On top of a welding clamp's head sits a block with the plug, the lamps and one sensor. Datum: the head's flat seat (z 0), its mid-plane (y 0), and the lug in front (x 0, rear negative), mm.
- Seat: back to x −28, 48 wide; a 16 wide slot along its middle must be covered. A rail's wedge fills the slot's rear end flush and must be held down.
- One M5 screw at (−20.5, 14).
- Sensor Ø6.5 x 22 points down at (−9.5, 0), its face at z −35.6. The head's passage is 10.7 wide, and 10.1 between z −21.5 and −28.
- A second lead, Ø2, rises at (−2.8, −5).
- M12 plug to the rear at y −15, z 9.5, with a 12.5 mm square inner flange.
- Upright board, 42 x 13.8 x 1, front face at x −9.1; clear window 4.4 x 11 above its lamps, at (−13.3, 14.5).
- Potted against spatter. Height up to 20.

A single screw holds the block, so something else must stop it tilting. The sensor's holder does that: a stem 26.5 mm long tapers from 10.4 to 9.9 and fits the head's narrow passage with 0.1 a side at its tip. The sensor is bonded in against a step, which sets its depth.

The block is 15.4 x 46 x 17.5 mm with 1.5 mm walls, moulded in PBT with 30 % glass. Its mouth faces the lug, which hides the resin. Plug and board go in soldered together; the plug's square flange sits in a corner that keeps it from turning, and a ledge carries the board's free end. Leads are soldered through the mouth before potting.

A foot, 11.5 long and 3 thick, takes the screw, holds the wedge down and covers the slot up to 1 mm from the seat's rear edge, where the wedge closes it. A 2.5 mm blend stiffens its root, cut away only for the screw's head. The mouth needs a slide in the mould, and the walls have 0.6° of draft.

The model, in build123d:

```python
"""Sensor housing.

x = 0 is the block's middle, 7.8 behind the lug; y and z are as in the brief.
Places in the head, such as LUG_REAR and SENSOR_SEAT, count from the axis of the clamp's shaft.
"""

from build123d import *

LEAD_IN = 0.5
AXIS_Z = 30  # cylinder
LUG_REAR, SENSOR_SEAT, SLOT_HALF = -108, 81.5, 8
NUT_D = 30
BLOCK_SIZE, BLOCK_WALL, FOOT_L, FOOT_T, FOOT_CORNER, FOOT_BLEND = (15.4, 46, 17.5), 1.5, 11.5, 3, 4, 2.5
BLOCK_X = LUG_REAR - 0.1 - BLOCK_SIZE[0] / 2
BLOCK_SCREW = (-128.5, 14)  # M5 x 8 and no longer: under this foot its tip stops 1 short of a bolt in the head
PLUG_AT = (-15, 9.5)
PLUG_D = 12
WINDOW_Y, WINDOW_SIZE = 14.5, (4.4, 11, 6)
BOARD_SIZE = (42, 13.8, 1)
BOARD_X = -1.3
LEAD_D = 2
LEADS_Y = (1.5, -5)
LEAD_HOLE_X = 5
SENSOR_GAP = 0.9  # from the sensor's face to its target, a nut on the cylinder's rod; it is sure to switch at 1.6
OPEN_SIZE = (6.5, 22)
OPEN_X = -117.5
OPEN_Z = AXIS_Z + NUT_D / 2 + SENSOR_GAP
STEM_D = 10.4
STEM_TIP = 9.9
STEM_Z = 55


def outline(corners, plane=Plane.XY):
    """A polygon, counter-clockwise; a third number rounds that corner."""
    with BuildSketch(plane) as sketch:
        Polygon(*[tuple(corner[:2]) for corner in corners], align=None)
        for x, y, *radius in corners:
            if radius:
                fillet(sketch.vertices().sort_by_distance((x, y, 0))[0], radius[0])
    return sketch.sketch


def level(z):
    return Plane.XY.offset(z)


def turned(profile):
    """A profile of (radius, z) revolved about Z."""
    with BuildPart() as part:
        revolve(outline(profile, Plane.XZ), Axis.Z)
    return part.part


def window_shape(play):
    """Top face at z = 0."""
    with BuildPart() as part:
        with BuildSketch():
            Rectangle(WINDOW_SIZE[0] + 2 * play, WINDOW_SIZE[1] + 2 * play)
        extrude(amount=-WINDOW_SIZE[2], taper=1)
    return part.part


WINDOW_AT = ((WINDOW_SIZE[0] - BLOCK_SIZE[0]) / 2, WINDOW_Y, BLOCK_SIZE[2])


def housing_hollow():
    """Open toward the lug, which hides the resin. The plug is soldered to the board before both go in from this side."""
    long, wide, high = BLOCK_SIZE
    with BuildPart() as part:
        with BuildSketch(Plane.YZ.offset(long / 2)), Locations((0, high / 2)):
            RectangleRounded(wide - 2 * BLOCK_WALL, high - 2 * BLOCK_WALL, 0.6)
        extrude(amount=BLOCK_WALL - long, taper=0.6)
        # Ledge under the free end of the board
        with BuildSketch(Plane.YZ.offset(BLOCK_WALL - long / 2)), Locations((wide / 2 - BLOCK_WALL, high / 3)):
            Rectangle(3, 2)
        extrude(amount=BOARD_X - BOARD_SIZE[2] + long / 2 - BLOCK_WALL, taper=0.6, mode=Mode.SUBTRACT)
    return part.part


def stem_bore():
    """The sensor, which tells that the clamp is open, is bonded in against the step."""
    tip, step, r = STEM_Z - SENSOR_SEAT, OPEN_Z + OPEN_SIZE[1] - SENSOR_SEAT, OPEN_SIZE[0] / 2
    return turned([(0, tip), (r + 0.17, tip), (r + 0.05, step), (r - 0.45, step), (r - 0.6, BLOCK_WALL + 0.5), (0, BLOCK_WALL + 0.5)])


long, wide, high = BLOCK_SIZE
back, toe, near, far = -long / 2, -long / 2 - FOOT_L, -SLOT_HALF - 1, wide / 2 - 1
screw = (BLOCK_SCREW[0] - BLOCK_X, BLOCK_SCREW[1])
with BuildPart() as part:
    with BuildSketch():
        RectangleRounded(long, wide, 1.2)
    extrude(amount=high, taper=0.6)
    fillet(part.faces().sort_by(Axis.Z)[-1].edges(), 0.6)
    # Foot with its cut corner, blended into the block except under the screw's head
    extrude(outline([(toe, near, 2), (0, near), (0, far), (toe + FOOT_CORNER, far, 2), (toe, far - FOOT_CORNER, 2)]), FOOT_T, taper=1)
    blend = [(back - FOOT_BLEND, FOOT_T - 1), (back + 1, FOOT_T - 1), (back + 1, FOOT_T + 2 * FOOT_BLEND), (back, FOOT_T, FOOT_BLEND), (back - FOOT_BLEND, FOOT_T)]
    extrude(outline(blend, Plane.XZ.offset(0.5 - far)), far - near - 1)
    with BuildSketch(level(FOOT_T)), Locations(screw):
        Circle(9.4 / 2)
    extrude(amount=FOOT_BLEND, mode=Mode.SUBTRACT)
    add(housing_hollow(), mode=Mode.SUBTRACT)
    with Locations((OPEN_X - BLOCK_X, 0)):
        add(turned([(0, STEM_Z - SENSOR_SEAT), (STEM_TIP / 2 - LEAD_IN, STEM_Z - SENSOR_SEAT), (STEM_TIP / 2, STEM_Z - SENSOR_SEAT + 1), (STEM_D / 2, 0), (0, 0)]))
        add(stem_bore(), mode=Mode.SUBTRACT)
    with BuildSketch(), Locations((LEAD_HOLE_X, LEADS_Y[1])):
        Circle(LEAD_D / 2 + 0.1)
    extrude(amount=2 * BLOCK_WALL, mode=Mode.SUBTRACT)
    with Locations(WINDOW_AT):
        add(window_shape(0.05), mode=Mode.SUBTRACT)
    with BuildSketch(Plane.YZ.offset(back)), Locations(PLUG_AT):
        Circle(PLUG_D / 2 + 0.05)
    extrude(amount=2 * BLOCK_WALL, mode=Mode.SUBTRACT)
    with Locations(screw):
        Hole(5.3 / 2)

result = part.part
```
